This panel covers the left half of the back of a toy robot's head and hangs on two 4.97 mm friction pins, one 8 mm above the other, that stand out sideways from the face of an upright post; their 6 mm collars fill the first 0.8 mm of an 8 mm grid step, and their 5.3 mm beads need room in its last 0.8 mm. From the upper pin, the post and neck inboard of that face fill 3.7 mm round the pins, a flat brow panel ends 13 mm in front with its top 8.7 mm up, and the body's column, starting 11.8 mm down and 8 mm inboard of the post's face, has its back 16 mm behind. The right half begins beyond a middle plane 20 mm inboard, a child pulls the panel off with about 30 N per pin, and 60,000 a year are needed for indoor use.

The cover has to wrap over neck and column, yet it can be held only at its side. I make it a curved band, 22 mm wide, joined to two pin bosses by a flat web, all in one ABS moulding.

The band starts above the brow panel, runs over the neck and down behind the column, which it clears by about 2.6 mm. It reaches 11 mm to either side of the post's face. The bosses are 8.2 mm across at 8 mm pitch, so they merge into one stiff block with 1.65 mm of wall round each 4.9 mm hole. Recesses at both ends take the pins' collars and beads.

The web lies in the middle plane of the bosses and is 1.6 mm thick, as the band is there. From it the band thins to 1.2 mm at its inner edge, which is its draft. The mould parts at the web and needs no side cores. Two notches shape the outer edge.

CAD program (build123d, mm):

```python
"""Hood left."""

import math
from functools import cache
from build123d import *

U = 8
DRAFT = 0.6
SLOPE = math.tan(math.radians(DRAFT))
BEAM_W, BEAM_H = 7.4, 7.8
HOLE, RECESS, RECESS_DEEP, LEAD_IN = 4.9, 6.2, 0.8, 0.3
HOOD_ARCS = [(-18, 11.6), (0, 8.4), (15, 3.2), (20, -0.8), (21.8, -6), (21.6, -15), (20, -24.5)]  # from its upper pin
HOOD_T, HOOD_IN, HOOD_OUT, HOOD_BOSS = 1.6, 15, 7, 8.2
ABOVE = (Align.CENTER, Align.CENTER, Align.MIN)
CUT = Mode.SUBTRACT


@cache
def drafted(d, length, align=ABOVE):
    """A post, or the core of a hole, d across at z = 0 and narrowing away from it."""
    with BuildPart() as post:
        ends = (d / 2, d / 2 - SLOPE * length)
        Cone(*(ends if align == ABOVE else ends[::-1]), length, align=align)
    return post.part


@cache
def pin_hole():
    """The standard pin hole along Z, with a recess at each mouth."""
    neck = BEAM_H / 2 - RECESS_DEEP
    with BuildPart() as hole:
        with BuildSketch(Plane.XZ):
            Polygon((0, 0), (HOLE / 2, 0), (HOLE / 2, neck - LEAD_IN), (HOLE / 2 + LEAD_IN / 3, neck), (RECESS / 2 - 0.02, neck), (RECESS / 2, U / 2), (0, U / 2), align=None)
            mirror(about=Plane.XZ)
        revolve(axis=Axis.Z)
    return hole.part


@cache
def ring(d=BEAM_W):
    with BuildPart() as eye:
        add(drafted(d, BEAM_H / 2))
        mirror(about=Plane.XY)
    return eye.part


def hood_section(z):
    """The band of the hood at z, thinner by its draft away from z = 0."""
    arcs = [Edge.make_three_point_arc(*HOOD_ARCS[k : k + 3]) for k in (0, 2, 4)]
    thin = abs(z) * SLOPE * 1.2
    stations = [(arcs[0], 0.01 + thin / arcs[0].length), (arcs[0], 0.5), (arcs[1], 0), (arcs[1], 0.5), (arcs[2], 0), (arcs[2], 0.5), (arcs[2], 1 - thin / arcs[2].length)]
    outer, inner = ([arc @ t + (arc % t).rotate(Axis.Z, -90) * inset + Vector(0, 0, z) for arc, t in stations] for inset in (thin, HOOD_T - thin))
    edges = [Edge.make_three_point_arc(*side[k : k + 3]) for side in (outer, inner[::-1]) for k in (0, 2, 4)]
    return Face(Wire([*edges[:3], Edge.make_line(outer[-1], inner[-1]), *edges[3:], Edge.make_line(inner[0], outer[0])]))


@cache
def make_hood_left():
    """The curved panel over the back of the head, on two pin bosses along Z.

    From the upper pin, X points to the back, Y up and Z outward; z = 0 is the middle of the bosses, 4.1 mm out from the post's face.
    """
    with BuildPart() as piece:
        loft([hood_section(z) for z in (-HOOD_IN, 0, HOOD_OUT)], ruled=True)
        with BuildSketch(Plane.YZ):
            Polygon((-3, HOOD_OUT + 1), (-8.7, HOOD_OUT + 1), (-8.2, HOOD_OUT - 2.7), (-3.3, HOOD_OUT - 2.7), align=None)
            Polygon((-9.5, HOOD_OUT + 1), (-26, HOOD_OUT + 1), (-26, 1.8), (-17, 5.2), (-9.5, HOOD_OUT), align=None)
        extrude(amount=4 * U, mode=CUT)
        with BuildSketch():
            Polygon((0, -U), (21, -U), (21, -5), (19.2, -1), (14.6, 2.6), (0, 7.7), align=None)
        extrude(amount=HOOD_T / 2, both=True)
        with Locations((0, 0), (0, -U)):
            add(ring(HOOD_BOSS))
            add(pin_hole(), mode=CUT)
    return piece.part


result = make_hood_left()
```
